Job: carry the ring magnet that tells a motor driver the rotor's angle, and clamp the rotor's bearings. The datum is the rear face of the upper bearing.
- Rotor hub: M8 × 0.75 internal thread, 5.1 mm deep, its end 0.4 mm in front of the datum.
- Bearing 10 × 19 × 5: only its inner ring, 12.9 mm outside, may be touched. The outer ring and a fixed boss 23 mm across are flush with the datum.
- Magnet: 30 × 36 × 2 mm, rear face 3.4 mm behind the datum. The sensor board is at 5.4 mm.
- On the axis, at another speed, stands a cap: a 4 mm stem, and from 1.3 mm back a hexagon of 5.5 mm across flats that a nut driver must reach.
- Room: 50 mm across.
- Up to 2412 rpm. It must come off without disturbing the magnet.
- 600 a year.

Clamp and magnet carrier can be one screwed piece, so the magnet stays bonded to it when the rotor is taken apart. I turn it from 6061-T6, which doesn't disturb the magnet's field.

Thread and clamping face are cut in one chucking, so that the face pulls square on the bearing. The face is 12.5 mm across and stays on the inner ring. It stands 0.5 mm out from the disc, which keeps the disc clear of the outer ring and the boss. The stem is 4.3 mm long, with a relief behind its thread so that it screws right home.

The magnet sits on a 36 mm rim at 1.4 mm and is centred by a spigot of 29.9 mm. A 5 mm bore passes the cap's stem with 0.5 mm all round. Round the hexagon a well 9.5 mm across leaves room for the nut driver. Two 2.5 mm holes on a 20 mm circle take a pin spanner.

CAD program (CadQuery, mm):

```python
"""Magnet holder. Screwed into the rotor's hub, it clamps the bearings' inner rings. Its origin is the face that does so."""

import math
import cadquery as cq

LEAD = 0.5  # chamfer on the end of the threaded stem
END_PLAY = 0.1  # each side of a gear in the reducer, which lies in front of the motor
FLOAT = 0.3  # end play over the reducer's first gear stage
RUNNING_GAP = 0.5  # between faces that pass each other
THREAD_RELIEF = (1.1, 0.55)
CARRIER_BEARING = (40, 52, 7)  # 6808, in the reducer
ROTOR_BEARING = (10, 19, 5)  # 6800, shielded
NEEDLE_BEARING = (5, 9, 9)
SECOND_SHIM = (6, 12, 0.5)  # DIN 988
FIRST_SHIM = (5, 10, 0.2)  # DIN 988
WAVE_WASHER = (15.3, 18.6, 1)  # at its working height, 1.9 free
RING_MAGNET = (30, 36, 2)  # rotor encoder: 7 pole pairs, a third of the motor's, and no field on the axis
SECOND_FACE = 10
TOOTH_EDGE = 0.2
CUP_SUNK = 0.2
FLANGE_PROUD = 1
FRONT_H = 6
BAND_H = 9
FLANGE_H = 8
ROOF_CLEAR = 0.4  # in the reducer, in front of its 6808
NUT_H = 2.4
THRUST_T = 0.3
DRUM_H = 25
NECK_H = 11
BULKHEAD_T = 1.2
SPIGOT_H = 2
PLATE_T = 6
SEAT_H = 2
WELL_H = 5.2
RIB_T = 1.3
DISC_T = 1.5
ABUTMENT_D = 12.5
HOLDER_THREAD, HOLDER_STEM_H, HOLDER_BORE = 8, 4.3, 5  # M8 x 0.75
HOLDER_H, HOLDER_SPIGOT_D, HOLDER_WELL_D, HOLDER_WELL = 2.2, RING_MAGNET[0] - 0.1, 9.5, 0.9  # a nut driver reaches the cap in the well
HOLDER_HOLE_D, HOLDER_PCD, HOLDER_HOLES = 2.5, 20, 2  # for a pin spanner
SENSOR_ROOM = 2  # chip and air gap under the board
POST_H = 8
Z_FRONT = FLANGE_PROUD
Z_RING = Z_FRONT + FRONT_H
Z_HOUSING = Z_RING + BAND_H
Z_SEAM = Z_HOUSING + NECK_H + DRUM_H
Z_PLATE = Z_SEAM - SPIGOT_H
Z_SECOND = FLANGE_H + SECOND_SHIM[2] + END_PLAY
Z_ROOF = Z_SECOND + SECOND_FACE + END_PLAY + SECOND_SHIM[2]
Z_CARRIER_BEARING = Z_ROOF + ROOF_CLEAR
Z_NUT = Z_CARRIER_BEARING + CARRIER_BEARING[2]
Z_RIM = Z_NUT + NUT_H
Z_CARRIER_TOP = Z_RIM + END_PLAY
Z_FIRST = Z_CARRIER_TOP + FIRST_SHIM[2] + END_PLAY
PLANET_HUB_H = NEEDLE_BEARING[2] + 2 * CUP_SUNK
Z_THRUST = Z_FIRST + PLANET_HUB_H + FLOAT
Z_BULKHEAD = Z_THRUST + THRUST_T
Z_CROWN = Z_BULKHEAD + BULKHEAD_T + RUNNING_GAP
Z_LOWER_BEARING = Z_CROWN + DISC_T + RUNNING_GAP
Z_RIB = Z_LOWER_BEARING + ROTOR_BEARING[2]
Z_UPPER_BEARING = Z_RIB + RIB_T + WAVE_WASHER[2]
Z_HOLDER = Z_UPPER_BEARING + ROTOR_BEARING[2]
Z_WELL = Z_PLATE + PLATE_T + SEAT_H - WELL_H
Z_BOARD = Z_WELL + POST_H
Z_RING_MAGNET = Z_BOARD - SENSOR_ROOM - RING_MAGNET[2]
HOLDER_FACE = Z_RING_MAGNET - Z_HOLDER


def chamfered(corners):
    """The points of a section, with its chamfers cut."""
    points = []
    for k, corner in enumerate(corners):
        here = corner[:2]
        if len(corner) == 2:
            points.append(here)
            continue
        for other in (corners[k - 1][:2], corners[(k + 1) % len(corners)][:2]):
            share = corner[2] / math.dist(here, other)
            points.append(tuple(a + (b - a) * share for a, b in zip(here, other)))
    return points


bore, stem, waist, rim, spigot, well = HOLDER_BORE / 2, HOLDER_THREAD / 2, ABUTMENT_D / 2, RING_MAGNET[1] / 2, HOLDER_SPIGOT_D / 2, HOLDER_WELL_D / 2
relief_w, relief_h = THREAD_RELIEF
holder = (
    cq.Workplane("XZ")
    .polyline(chamfered([
        (bore, -HOLDER_STEM_H), (stem, -HOLDER_STEM_H, LEAD), (stem, -relief_w), (stem - relief_h, -relief_w), (stem - relief_h, 0), (waist, 0),
        (waist, RUNNING_GAP), (rim, RUNNING_GAP, TOOTH_EDGE), (rim, HOLDER_FACE), (spigot, HOLDER_FACE), (spigot, HOLDER_H, TOOTH_EDGE),
        (well, HOLDER_H), (well, HOLDER_WELL), (bore, HOLDER_WELL)]))
    .close()
    .revolve(360, (0, 0, 0), (0, 1, 0))
    .copyWorkplane(cq.Workplane("XY", origin=(0, 0, HOLDER_H)))
    .polarArray(HOLDER_PCD / 2, 0, 360, HOLDER_HOLES)
    .hole(HOLDER_HOLE_D)
)

result = holder
```
